Please design the skirt that edges the rear half of our outdoor robot's base plate. It stiffens the plate's edge and takes knocks from kerbs.

Datum: the body's middle, y forward, heights above ground. The steel base plate lies between 79 and 83 mm. Its edge runs 243.8 mm from the middle on both sides and at the rear, with rear corners of 63.8 mm radius. At y = 15.2 it steps outward, and a separate front bar takes over there. The body shell above starts at 83 mm and has its outer face at 250 mm; stay inside that face. The shell has a foot 200 mm long at the middle of each side and of the rear. These feet stand on the plate and reach over its edge to 248 mm; M4 screws hold them from below, 237 mm from the middle.

Castor wheels swing inside the skirt, up to 235 mm from the middle at the rear. Leave at least 55 mm to the ground. It lives in rain and grit. We need 60 a year.

The skirt has to follow a plate edge with two rounded corners and become part of that plate. I use a strip of S235, 3 mm thick and 20 mm high, laser-cut, rolled at the two corners and welded on. The same steel as the plate welds and coats with it. The welds are short runs in the corner under the plate, clear of the shell's screws, so that no bead lifts the shell's feet. Between the runs a slit stays open, which paint does not reach and rain would rust. Seam sealer over the primer closes it, wiped flush on top for the feet.

The inner face lies at 244 mm, so 0.2 mm is left to the plate for fitting up. The outer face lies at 247 mm, 3 mm inside the shell's face. The top is flush with the plate at 83 mm and the strip hangs 16 mm below the plate's underside. Standing on edge, it stiffens the plate far more than the same steel laid flat.

The lower edge is 63 mm above ground. So the skirt takes knocks only from kerbs between 63 and 83 mm high. A higher one strikes the shell first, 3 mm further out, and the skirt has to stay inside that face. So I am asking the shell's designer for a rubbing strip of solid EPDM rubber, 20 mm high and 10 mm thick. Bonded round the shell's lower edge, from 83 to 103 mm above ground, it stands out to 260 mm and meets those kerbs first. It ends at y = 13 on both sides, 2 mm short of the front bar. At the rear it leaves the middle 150 mm open for the charging contacts. These stand out to 257 mm, so a straight kerb stops 3 mm short of them, and the dock has to reach 3 mm in. Until the shell has this strip, it takes the higher kerbs itself. The model holds only the skirt's bare steel, without the welds and the sealer. At the rear the inner face stays 9 mm clear of the castors. Both ends stop at y = 15, just short of the plate's step, so one open U goes on from below without being sprung.

CAD program (OpenSCAD, mm):

```openscad
// Rim. z runs up from its lower edge, which lies 63 mm above the ground.

$fn = 192;

WIDTH = 500;
CORNER = 70;
CLEARANCE = 63;
BASE_TOP = 83;
BUMPER_START = 15;
RIM_T = 3;
RIM_INSET = 3;

// The body's plan, set in from its outer faces.
module outline(inset = 0) {
    offset(r = CORNER - inset)
        square(WIDTH - 2 * CORNER, center = true);
}

module rim() {
    linear_extrude(height = BASE_TOP - CLEARANCE)
        difference() {
            outline(RIM_INSET);
            outline(RIM_INSET + RIM_T);
            translate([-WIDTH / 2, BUMPER_START])
                square(WIDTH);
        }
}

rim();
```
